The bulk pump of a pipetting robot needs its piston. A lead screw pushes and pulls it, and the piston has to stop that screw from turning.

Distances are from the face of the pump's head, along the axis:

- The polished steel bore is 16 mm in diameter, from 0 to 42, with a lead-in at each end. The seal must stay between 4 and 39.
- Behind it the housing is bored to 16.2, with a floor at 88.
- The stroke is 30, and ends with the piston against the head or the floor.
- The screw ends in an M4 stud, 8 long, on the axis.
- A slot 3.4 wide in the housing's underside guides a 3 mm steel pin. The pin's centre runs from 54 to 84, and it also trips a switch.

The screw gives 100 N, 200 N at its peak, and up to 0.18 N m. The seal is an O-ring of 12.5 x 2. Water-based buffers wet the front. 150 pieces a year.

Floor and head are 88 apart and the stroke is 30, so the piston is 58 long. It is turned from PPSU, which is tough, takes buffers and carries a thread. At 15.8 it has 0.1 a side in the bore, and where it touches, the plastic is softer than the steel.

The O-ring's groove is 12.8 in diameter, which squeezes the 2 mm ring by 20%. It is 2.7 wide, with its centre 6 behind the front face. The ring then runs from 6 to 36, inside the steel bore at both ends of the stroke.

The M4 thread in the rear takes all 8 mm of the stud. The pin stops only the piston, and the reversing motor could still unscrew the stud, so the stud is glued in with epoxy: 0.18 N m puts about 0.9 N/mm² on the glue. Anaerobic thread lock can crack PPSU. The pin's hole is 54 behind the front face, 3.05 wide for glue and 4.5 deep, so 1.4 of material remains beside the thread. About 13 mm from the axis, 0.18 N m puts only some 14 N on the pin. The piston goes in from the head's end, rear first, and the bore's lead-in guides it and the ring; the 0.5 chamfer only breaks the front edge.

CAD program (CadQuery, mm):

```python
"""Pump piston. Its origin is the middle of its rear face, z points to the pump's head, and -x is down, the pin's side.

The sizes along x are the robot's: the head's face is at 295, and the piston is in the middle of its stroke.
"""

import math
import cadquery as cq

PUMP_TRAVEL = (-15, 15)
PITCH = {2: 0.4, 2.5: 0.45, 3: 0.5, 4: 0.7, 5: 0.8, 6: 1, 8: 1.25}  # ISO metric coarse
STUD = dict(d=4, l=6)
FLAG_D = 3
PUMP_BODY = dict(x=(205, 295), y=(57, 95), z=(190, 228), window=((266, 291), 14, 11), r=3, slot=3.4, play=0.2, screw_hole=8)
PUMP_PISTON = dict(x=(222, PUMP_BODY["x"][1] - PUMP_TRAVEL[1]), d=15.8, groove=(12.8, 2.7), seal=274, pin=226, pin_depth=4.5, glue=0.05, stud=8, chamfer=0.5)


def length(span):
    return span[1] - span[0]


def about(centre, width):
    return centre - width / 2, centre + width / 2


def thread_depth(d, engaged):
    return math.ceil(2 * (engaged + 1.5 * PITCH[d])) / 2


def threads(plane, d, engaged):
    """Blind tapped holes for screws that go in so far, with the tap drill's run-on."""
    depth = thread_depth(d, engaged)
    drill = cq.Workplane(plane).circle((d - PITCH[d]) / 2).extrude(depth + 2.5 * PITCH[d])
    return cq.Workplane(plane).circle(d / 2).extrude(depth).union(drill)


s, top, r = PUMP_PISTON, length(PUMP_PISTON["x"]), PUMP_PISTON["d"] / 2
groove_r = s["groove"][0] / 2
groove = about(s["seal"] - s["x"][0], s["groove"][1])
pin_hole = (
    cq.Workplane("YZ", origin=(-r, 0, s["pin"] - s["x"][0]))
    .circle((FLAG_D + s["glue"]) / 2)
    .extrude(s["pin_depth"])
)
piston = (
    cq.Workplane("XZ")
    .polyline([(0, 0), (r, 0), (r, groove[0]), (groove_r, groove[0]), (groove_r, groove[1]), (r, groove[1]), (r, top - s["chamfer"]), (r - s["chamfer"], top), (0, top)])
    .close()
    .revolve(360, (0, 0, 0), (0, 1, 0))
    .cut(threads("XY", STUD["d"], s["stud"]))
    .cut(pin_hole)
)

result = piston
```
